The last piece of a 6 kg robot: tools bolt to it, and are changed often. Its tool face follows ISO 9409-1-50-4-M6: four M6 threads on a 50 mm circle, a 6 mm pin hole on the same circle, a 63 mm spigot, and a 31.5 mm recess at least 6 deep.

Behind it is a gear unit's output face, our datum. That face is 58 mm across, with eight M4 threads on a 48 mm circle and a slip hole for a 4 mm pin at a radius of 25. An O-ring of 24 × 1.5 in it seals the unit's grease against your part. The tool face lies 12 mm ahead of it. A fixed cap with a 73 mm opening surrounds the flange, up to 3 mm ahead of the datum. Fixed screw heads lie behind the rim, 4 mm behind the datum. To set the drive's zero, a stepped key lies in a notch in the cap's front, 4 wide and 1 deep, and in a like notch in your part, a quarter turn clockwise from the pin hole as seen from the tool.

A thin tube of 17.9 mm, with a collar of 22 × 1.5 at its front, passes through the centre and ends in your part. The tool's moments are 12 N m in bending and 6 in twist; the drive can reach 30. 300 a year.

Frequent tool changes wear threads, so I take C45 steel over aluminium. The M6 threads run through the full 12 mm, twice their diameter. The piece is round, so it is turned from bar, then drilled, tapped and reamed, and a 4 mm cutter sinks the zero notch 1 mm into the rim's front.

Two rings of screws share nearly one circle. I turn the eight M4 holes by 22.5° from the tool's threads, which leaves 2.9 mm between a head's counterbore and a thread. The heads sink 4.5 mm and end 0.5 below the tool face. At 30 N m each screw holds 30/0.024/8 = 156 N by friction, a fraction of its grip.

A 58 mm recess, 2.5 deep, centres the flange on the gear unit, and its rim stays 1.5 mm clear of the screw heads behind. The O-ring seals on the recess's floor, inside all the screw and pin holes. The tube's 18 mm bore lies within the ring, so the tube is glued in, which closes the 0.05 mm gap round it to the grease. The 4 mm pin is pressed in straight under the 6 mm pin hole, so both clock from one place. The tool recess is 6.5 deep, and the tube's collar lies 0.2 mm under its floor. The 72 mm rim fills the cap's opening with 0.5 mm to spare all round.

CAD program (OpenSCAD, mm):

```openscad
/*
Tool flange. z runs toward the tool: the datum, the gear unit's output face, lies at z = 68, and the tool face at z = 80.

The level of FLANGE_SCREWS is counted along the robot's x, which runs the other way.
*/

$fn = 96;
eps = 0.01;

CLEARANCE = 4.5;  // for M4
FLANGE_REACH = 80;
TIGHT = 0.02;  // interference of the 4 mm pin in its hole
DOWEL = 6;
SMALL_DOWEL = 4;
ZERO_NOTCH = 4;
TOOL_RECESS = [31.5, 6.5];  // diameter, depth
J6_COLLAR = [22, 1.5];
RECESS_FLOOR = FLANGE_REACH - TOOL_RECESS[1];
J6_TUBE_END = RECESS_FLOOR - 0.2;
COLLAR_SEAT = J6_TUBE_END - J6_COLLAR[1];

// steps [diameter, up to z]
START = 65.5;
OUTSIDE = [[72, 74], [63, FLANGE_REACH]];
INSIDE = [[58, 68], [18, COLLAR_SEAT], [J6_COLLAR[0] + 0.1, RECESS_FLOOR], [TOOL_RECESS[0], FLANGE_REACH]];
CHAMFER = 0.5;

function ring(count, pcd, start = 0) =
    [for (k = [0 : count - 1]) pcd / 2 * [cos(start + 360 * k / count), sin(start + 360 * k / count)]];

FLANGE_SCREWS = -75.5;  // level: under the head
SCREW_POINTS = ring(8, 48, 22.5);
TOOL_THREADS = ring(4, 50, 45);
TOOL_DOWEL = [0, 25];

// A turned blank along z, with a chamfer on each outside edge.
module lathed() {
    c = CHAMFER;
    ro = [for (s = OUTSIDE) s[0] / 2];
    zo = [for (s = OUTSIDE) s[1]];
    ri = [for (s = INSIDE) s[0] / 2];
    zi = [for (s = INSIDE) s[1]];
    rotate_extrude($fn = 192)
        polygon([
            // outside, upward
            [ro[0] - c, START], [ro[0], START + c],
            [ro[0], zo[0] - c], [ro[0] - c, zo[0]],
            [ro[1], zo[0]],
            [ro[1], zo[1] - c], [ro[1] - c, zo[1]],
            // inside, downward
            [ri[3] + c, zi[3]], [ri[3], zi[3] - c],
            [ri[3], zi[2]],
            [ri[2] + c, zi[2]], [ri[2], zi[2] - c],
            [ri[2], zi[1]],
            [ri[1] + c, zi[1]], [ri[1], zi[1] - c],
            [ri[1], zi[0] + c], [ri[1] + c, zi[0]],
            [ri[0], zi[0]],
            [ri[0], START + c], [ri[0] + c, START]
        ]);
}

// Flat-bottomed holes, down from a level.
module holes(level, points, d, depth) {
    for (p = points)
        translate([p[0], p[1], level - depth])
            cylinder(d = d, h = depth + eps);
}

// A reamed hole, with the end of its drilled core below.
module ream(level, at, d, depth) {
    r = d / 2;
    core = r - 0.1;
    translate([at[0], at[1], level])
        rotate_extrude()
            polygon([
                [0, eps], [r, eps], [r, -depth], [core, -depth],
                [core, -depth - 1], [0, -depth - 1 - 0.364 * core]
            ]);
}

module zero_notch(level, depth, start, end) {
    translate([0, 0, level - depth])
        linear_extrude(depth + eps)
            hull()
                for (p = [start, end])
                    translate(p) circle(d = ZERO_NOTCH);
}

difference() {
    lathed();
    holes(FLANGE_REACH, SCREW_POINTS, 7.5, FLANGE_REACH + FLANGE_SCREWS);
    holes(-FLANGE_SCREWS, SCREW_POINTS, CLEARANCE, 8);
    holes(FLANGE_REACH, TOOL_THREADS, 6, 14);
    ream(FLANGE_REACH, TOOL_DOWEL, DOWEL, 7);
    ream(FLANGE_REACH - 7, TOOL_DOWEL, SMALL_DOWEL - TIGHT, 6);
    zero_notch(OUTSIDE[0][1], 1, [34.5, 0], [38, 0]);
}
```
